This is the fixed foot of a floor-standing robot arm, 120 a year, exposed to coolant spray. Heights count from the floor and angles from the front: six M16 anchors stand on a 344 mm circle at ±45°, ±90° and ±117°, and the first joint's reducer seats at 158 mm with a 110 mm spigot and nine M12 threads on a 160 mm circle, while its 250 mm ring turns from 165 mm upward and its old grease leaves downward at radius 88 mm, 20°. A 200 × 120 mm connector panel stands 176 mm behind the axis, centred at 74 mm, with sockets reaching 40 mm inward and six leads that make a spare turn inside; a stop nose, 24 to 29 mm wide, hangs down to 148 mm at radius 157 to 168 mm, starts at 115° and must be caught 171° either way, with up to 60 kN; as it is caught, it swings up to about 10° on a buffered pin at 273 mm. The ring's screw heads hang down to 155 mm at radius 108 to 125 mm. A 10 mm pin at radius 80 mm, 100°, clocks the reducer, and at the joint's zero an 8 mm gauge pin comes down 138 mm behind the axis from the carousel, which turns above the foot.

The foot needs a large hollow for the leads and a solid tooth for the stop. Ductile iron, sand cast with a core, gives both without a costly tool at 120 a year.

A cone carries the reducer's load to a 384 mm foot, and a box behind it, with side walls of about 13 mm, takes the panel. The bottom is open by 240 mm, so the nine M12 screws go in from inside through a 22 mm thick top. A ledge round that opening takes a closing plate.

The tooth stands opposite the nose's start, on a buttress that runs down the cone to the sole. At full load the nose has swung on its pin and bears on the tooth's top edge, 22 mm above the root. A tooth that ended just past the nose, at radius 171 mm, would have a section modulus of about 3,400 mm³, so bending would be 60,000 × 22 / 3,400 ≈ 390 MPa. Usual ductile iron yields at 250 to 320 MPa, so the tooth reaches out to radius 190 mm. Its root is 63 mm long and 16 to 36 mm wide: that gives about 6,100 mm³ and 215 MPa, which EN-GJS-500-7 bears, and the foot is cast in that grade. The buttress stands 3 to 4 mm past the foot's edge, and would leave an undercut in the mould if it ended above the sole.

The old grease drops into a drilled well and leaves by a screw at the front. Anchor seats are 40 mm wide for a washer and socket.

The model, in CadQuery:

```python
"""Base."""

import math
import cadquery as cq

J1_RANGE = (-170, 170)
OVERRUN = 1  # degrees beyond them, the buffered dogs of J1 to J3 meet their stops
STOCK = 3  # machining stock on castings
DRAFT = 1.5
SLOPE = math.tan(math.radians(DRAFT))
LEAD = 0.6  # lead-in chamfer of seats and spigots
DOWEL_L = {4: 10, 5: 12, 6: 16, 8: 20, 10: 24, 12: 36, 16: 45}  # ISO 8734
REAM = 0.2  # what a drill leaves for the reamer
PITCH = {3: 0.5, 4: 0.7, 5: 0.8, 6: 1.0, 8: 1.25, 10: 1.5, 12: 1.75, 20: 1.5}
TAP_DRILL = {3: 2.5, 4: 3.3, 5: 4.2, 6: 5.0, 8: 6.8, 10: 8.5, 12: 10.2, 20: 18.5}
CLEAR = {4: 4.5, 5: 5.5, 6: 6.6, 8: 9, 10: 11, 12: 13.5}
FACE_SEAL = 0.75  # the gap of an O-ring between two faces, in cords
RUN_OUT = 3.5  # pitches drilled beyond a blind thread
POINT = 0.18  # height of a 140 degree drill point, in diameters
UP, DOWN, BACK = (0, 0, 1), (0, 0, -1), (-1, 0, 0)


def polar(r, angle):
    return r * math.cos(math.radians(angle)), r * math.sin(math.radians(angle))


def spaced(count, first=0):
    return [first + 360 * k / count for k in range(count)]


def around(centre, r, angles):
    """Points on a circle about Z."""
    x, y, z = centre
    return [(x + a, y + b, z) for a, b in (polar(r, angle) for angle in angles)]


def placed(solid, points, out=UP):
    """Copies of a solid at the points, with its Z along the direction "out"."""
    return cq.Compound.makeCompound([solid.moved(cq.Plane(p, normal=out).location) for p in points])


def turned(profile):
    """A body of revolution from (diameter, height) corners."""
    return cq.Workplane("XZ").polyline([(d / 2, h) for d, h in profile]).close().revolve(360, (0, 0, 0), (0, 1, 0)).val()


def stepped(d, depth, core, end):
    return turned([(0, 1), (d, 1), (d, -depth), (core, -depth), (core, -end), (0, -end - POINT * core)])


def tapped(d, depth):
    """A blind thread."""
    return stepped(d, depth, TAP_DRILL[d], depth + RUN_OUT * PITCH[d])


def reamed(d, depth):
    """A blind H7 hole."""
    return stepped(d, depth, d - REAM, depth + 1)


def rounded(w, h, r):
    return cq.Sketch().rect(w, h).vertices().fillet(r)


def both_sides(corners):
    """A closed outline from its half at +y."""
    return [*corners, *((x, -y) for x, y in corners[::-1])]


NOSE_ROOT = 104  # along the dog, from its pin
DOG_HALF, ROOT_R = 15, 113


def nose_half(x):
    return DOG_HALF * (ROOT_R + NOSE_ROOT - x) / ROOT_R


FOOT_D, FOOT_H = 384, 20
CONE_FOOT_D, CONE_SHIFT, CONE_TOP_D, CONE_H = 324, 20, 252, 152
BASE_WALL, BOX_WALL = 19, 12
BASE_TOP, BASE_BOSS_D, BASE_CEILING = 158, 204, 134
BOX_BACK, BOX_HALF, BOX_H, BOX_TAPER = -176, 115, 145, 1.1
WINDOW_W, WINDOW_H, WINDOW_Z = 164, 84, 74
J1_PILOT = 110
ANCHORS = around((0, 0, FOOT_H - 2), 172, (45, 90, 117, -45, -90, -117))
HOLD_BOLTS = around((0, 0, BASE_CEILING + 2), 80, spaced(9))
BASE_EARTH = (-62, 0, BASE_CEILING + 2)
PANEL_SCREWS = [(BOX_BACK, y, WINDOW_Z + z) for y in (-91, 0, 91) for z in (-51, 51)]
FLOOR_X = 8
FLOOR_D = 276
FLOOR_OPENING = 240
FLOOR_SEAT = 7
LEDGE_H = 22
LUG_X = -138
DOG_ANGLE = 115
DOG_Z = 273
TOOTH_RADII, TOOTH_FOOT, TOOTH_TOP, BUTTRESS_W = (128, 190), 145, 167, 44  # the tooth reaches out well past the nose, for strength at its root
OUTLET, DRAIN = (*polar(88, 20), BASE_TOP), (123, polar(88, 20)[1], 143)  # J1's old grease leaves down through the reducer and out at the front


def stop_tooth(z):
    """A section of the J1 stop's tooth. Its flanks lie where those of the dog's nose arrive."""
    free, more = math.radians(180 - J1_RANGE[1] - OVERRUN), SLOPE * (TOOTH_TOP - z)
    half = lambda r: r * math.tan(free) - nose_half(DOG_Z - z) / math.cos(free)
    corners = both_sides([(r, half(r)) for r in (TOOTH_RADII[0] - more, TOOTH_RADII[1] + more)])
    return cq.Wire.makePolygon([cq.Vector(r, t, z) for r, t in corners], close=True)


def base_skin():
    foot = cq.Workplane(obj=cq.Solid.makeCone(FOOT_D / 2 + 0.3, FOOT_D / 2 - 0.3, FOOT_H + STOCK, cq.Vector(0, 0, -STOCK)))
    foot = foot.faces(">Z").edges().fillet(4)
    body = (
        cq.Workplane("XY", origin=(CONE_SHIFT, 0, FOOT_H - 5))
        .circle(CONE_FOOT_D / 2 + 1.5)
        .workplane(offset=CONE_H - FOOT_H + 5)
        .center(-CONE_SHIFT, 0)
        .circle(CONE_TOP_D / 2)
        .loft()
    )
    boss = cq.Solid.makeCone((BASE_BOSS_D + 1) / 2, BASE_BOSS_D / 2, BASE_TOP + STOCK - CONE_H + 5, cq.Vector(0, 0, CONE_H - 5))
    back = BOX_BACK - STOCK - 3
    box = (
        cq.Workplane("XY", origin=(back + 75, 0, -STOCK))
        .rect(150, 2 * BOX_HALF + 2)
        .extrude(BOX_H + STOCK, taper=BOX_TAPER)
        .faces(">Z")
        .edges("|X")
        .fillet(4)
    )
    # Lug on top of the box.
    lug = (
        cq.Workplane("XY", origin=(LUG_X - 3, 0, BOX_H - 1))
        .placeSketch(rounded(22, 28, 3))
        .extrude(BASE_TOP + STOCK - BOX_H + 1, taper=DRAFT)
    )
    # Tooth of the J1 stop, on a buttress down the cone. It stands past the foot's edge, and so runs to the sole, without an undercut.
    drop = TOOTH_FOOT + STOCK
    more = SLOPE * drop
    buttress = (
        cq.Workplane("XY", origin=(TOOTH_RADII[1] - 37.5, 0, -STOCK))
        .placeSketch(
            rounded(79 + 2 * more, BUTTRESS_W + 2 * more, 6 + more),
            rounded(79, BUTTRESS_W, 6).moved(cq.Location(cq.Vector(0, 0, drop))),
        )
        .loft()
    )
    tooth = cq.Solid.makeLoft([stop_tooth(z) for z in (TOOTH_FOOT - 1, TOOTH_TOP)], True)
    stop = buttress.union(tooth).rotate((0, 0, 0), (0, 0, 1), DOG_ANGLE + 180)
    behind = cq.Workplane("XY").box(68, 300, 210).translate((back - 34, 0, 95))
    return foot.union(body).union(boss).union(box).union(lug).union(stop).cut(behind)


def base_room():
    room = (
        cq.Workplane("XY", origin=(CONE_SHIFT - 4, 0, -STOCK - 1))
        .circle(CONE_FOOT_D / 2 - BASE_WALL + 3)
        .workplane(offset=BASE_CEILING + STOCK + 1)
        .center(6 - CONE_SHIFT, 0)
        .circle(CONE_TOP_D / 2 - BASE_WALL + 4)
        .loft()
        .faces(">Z")
        .edges()
        .fillet(8)
    )
    box = (
        cq.Workplane("XY", origin=(-112, 0, -STOCK - 1))
        .placeSketch(rounded(100, 2 * (BOX_HALF - BOX_WALL), 10))
        .extrude(BOX_H - BOX_WALL + STOCK - 1, taper=DRAFT)
    )
    # Ledge for the floor plate, and bosses behind the seats of the two front anchors.
    ledge = cq.Workplane("XY", origin=(0, 0, -STOCK - 2)).circle(FOOT_D / 2 + 10).extrude(LEDGE_H + STOCK + 2)
    bosses = placed(cq.Solid.makeCone(31, 26, 70), ANCHORS[::3])
    opening = cq.Workplane("XY", origin=(FLOOR_X, 0, -STOCK - 1)).circle(FLOOR_OPENING / 2).extrude(LEDGE_H + STOCK + 2)
    pilot = cq.Workplane("XY", origin=(0, 0, 100)).circle(J1_PILOT / 2 - STOCK).extrude(BASE_TOP + STOCK + 1 - 100)
    window = cq.Workplane("YZ", origin=(-150, 0, WINDOW_Z)).placeSketch(rounded(WINDOW_W, WINDOW_H, 10)).extrude(-36)
    return room.union(box).cut(ledge).cut(bosses).union(opening).union(pilot).union(window)


base = base_skin().cut(base_room())

# Sole, with the seat of the floor plate.
base = (
    base.cut(cq.Workplane("XY").circle(FOOT_D / 2 + 30).extrude(-STOCK - 0.5))
    .cut(cq.Workplane("XY", origin=(FLOOR_X, 0, 0)).circle(FLOOR_D / 2 + 1).extrude(FLOOR_SEAT))
    .cut(placed(tapped(5, 8), around((FLOOR_X, 0, FLOOR_SEAT), 129, spaced(12, 15)), DOWN))
    .cut(placed(reamed(10, 12), around((0, 0, 0), 174, (68, -68)), DOWN))  # for the two pins that locate the robot on its bed
)

# Ceiling: seats of the bolts and of the earth screw.
base = (
    base.cut(cq.Workplane("XY").pushPoints([*HOLD_BOLTS, BASE_EARTH]).circle(11).extrude(-8))
    .cut(placed(tapped(6, 11), [BASE_EARTH], DOWN))
)

# Top, with J1's pilot.
pilot = turned([
    (0, BASE_TOP + 0.5), (J1_PILOT + 2 * LEAD, BASE_TOP + 0.5), (J1_PILOT + 2 * LEAD, BASE_TOP),
    (J1_PILOT, BASE_TOP - LEAD), (J1_PILOT, BASE_CEILING - 1), (0, BASE_CEILING - 1),
])
base = (
    base.cut(cq.Workplane("XY", origin=(0, 0, BASE_TOP)).circle(BASE_BOSS_D / 2 + 3).extrude(STOCK + 0.5))
    .cut(pilot)
    .cut(cq.Workplane("XY").pushPoints(HOLD_BOLTS).circle(CLEAR[12] / 2).extrude(22))
    .cut(placed(reamed(10, DOWEL_L[10] / 2 + 0.5), [(*polar(80, 100), BASE_TOP)]))
    .cut(cq.Workplane("XY", origin=(LUG_X - 3, 0, BASE_TOP)).placeSketch(rounded(44, 50, 10)).extrude(STOCK + 0.5))
    .cut(placed(reamed(8, 10), [(LUG_X, 0, BASE_TOP)]))  # at zero, a gauge pin through the carousel's lug drops into it
)

for d, depth in ((14, FACE_SEAL * 2), (8, 19)):  # the seat of an O-ring, and a well
    base = base.cut(cq.Workplane("XY", origin=OUTLET).circle(d / 2).extrude(-depth))
for d, length in ((15, 8), (8, -11), (TAP_DRILL[8], OUTLET[0] + 1.5 - DRAIN[0])):
    base = base.cut(cq.Workplane("YZ", origin=DRAIN).circle(d / 2).extrude(length))

# Anchors, foot and back.
base = (
    base.cut(cq.Workplane("XY").pushPoints(ANCHORS).circle(20).extrude(72))  # clear upward, for an M16 washer and a socket
    .cut(cq.Workplane("XY").pushPoints(ANCHORS).circle(9).extrude(-FOOT_H + 2))  # for M16 anchor bolts
    .cut(
        cq.Workplane("YZ", origin=(FOOT_D / 2 - 1.5, 0, FOOT_H / 2)).placeSketch(rounded(70, FOOT_H + 6, 2)).extrude(2.5)
    )  # the base stands on it while its back is milled
    .cut(cq.Workplane("YZ", origin=(BOX_BACK, 0, 72)).placeSketch(rounded(276, 176, 10)).extrude(-7.5))
    .cut(placed(tapped(5, 8), PANEL_SCREWS, BACK))
)

result = base
```
